A height-adjustable carriage on a training machine is a square steel sleeve round a polished square upright. One of these parts sits in each end of the sleeve, so that steel never rubs on steel.

Datum: the sleeve's end face.

- Upright: 44.45 mm square, with its corners rounded to 4.5 mm.
- Sleeve: 60.3 mm square outside, 55.7 mm inside, with its corners rounded to 4.5 mm outside and 2.2 mm inside.
- Two opposite sleeve walls each have a 12 mm hole, centred 15 mm inside the end face, for holding the part.
- It goes in by hand, without tools or loose fasteners.
- It may stand up to 9 mm out of the sleeve, and its outer face takes the bump when the carriage reaches its end stop.
- Load: 730 N sideways against one face, or a twist of 21 N·m about the upright.
- It slides dry, by hand, a few times in each session.
- Quantity: 4,800 a year.

Sliding dry on polished steel suits PA6, and the snap fit suits injection moulding.

The part is a liner 30 mm deep, with walls that draft from 2.2 mm at the rim to 1.6 mm at the inner end, under a 7 mm rim that covers the sleeve's end. A solid block would fill the 5.6 mm between sleeve and upright with a thick wall that sinks as it cools. Instead, two ribs on each side bear on the upright. With 0.5° of draft they leave 0.3 mm at the rim end and 0.6 mm at the inner end. The rim itself is still 4.6 mm thick round the cavity and will sink a little. The mould should be gated there, to pack it out; nothing slides on the rim's outside, so a slight sink does no harm.

A sideways load falls on two ribs: 730 / (2 × 2 × 34) = 5.4 MPa over their full length. The twist falls on four, at 13 mm from the centre: about 400 N and 6 MPa each. They touch first at the rim end and must bed in.

Two round barbs snap into the sleeve's holes. They slope from flush at the leading side to about 0.9 mm proud at the rim side, so they ride in and then catch. Two slides in the mould form them.

The part in CadQuery (millimetres):

```python
"""Slide bush. A thin liner with a rim; ribs bear on the upright, and two barbs snap into the sleeve."""

import cadquery as cq

TUBE_R = 4.5
WALL = 2.3
UPRIGHT = 44.45
SLEEVE = 60.325
SNAP_HOLE = 12
SNAP_DOWN = 15
RIM_H, SLIDE_L, SLIDE_WALL, SLIDE_LID, SLIDE_PLAY = 7, 30, 2, 2.5, 0.3

outer, bore = SLEEVE - 2 * WALL - 0.3, UPRIGHT + 2 * SLIDE_PLAY
room, lid = outer - 2 * SLIDE_WALL, RIM_H - SLIDE_LID


def rounded_square(side, radius):
    return cq.Sketch().rect(side, side).vertices().fillet(radius).reset()


rim = cq.Workplane("XY").placeSketch(rounded_square(SLEEVE, TUBE_R)).extrude(RIM_H, taper=1)
slide = cq.Workplane("XY").placeSketch(rounded_square(outer, 2.5)).extrude(-SLIDE_L, taper=0.5)

rib_x = bore / 2 + 0.3 + 5 / 2
cavity_profile = (
    rounded_square(room + 0.2, 1.5)
    .rarray(2 * rib_x, 26, 2, 2)
    .rect(5, 2, mode="s")  # ribs
    .reset()
    .rarray(26, 2 * rib_x, 2, 2)
    .rect(2, 5, mode="s")
    .reset()
)
cavity = (
    cq.Workplane("XY", origin=(0, 0, -SLIDE_L))
    .placeSketch(cavity_profile)
    .extrude(SLIDE_L + lid, taper=0.5)
)
opening = (
    cq.Workplane("XY", origin=(0, 0, lid))
    .placeSketch(rounded_square(bore + 0.6, 3))
    .extrude(RIM_H)
)

barb = (
    cq.Workplane("XZ", origin=(0, -room / 2 - 0.5, -SNAP_DOWN))
    .circle(SNAP_HOLE / 2 - 0.4)
    .extrude(4, taper=1)
)
barb_slope = (
    cq.Workplane("XZ", origin=(0, -outer / 2 - 0.4, -SNAP_DOWN))
    .transformed(rotate=(5, 0, 0))
    .rect(2 * SNAP_HOLE, 2 * SNAP_HOLE)
    .extrude(5)
)
barb = barb.cut(barb_slope)

bush = (
    rim.union(slide)
    .cut(cavity)
    .cut(opening)
    .union(barb)
    .union(barb.rotate((0, 0, 0), (0, 0, 1), 180))
)

result = bush
```
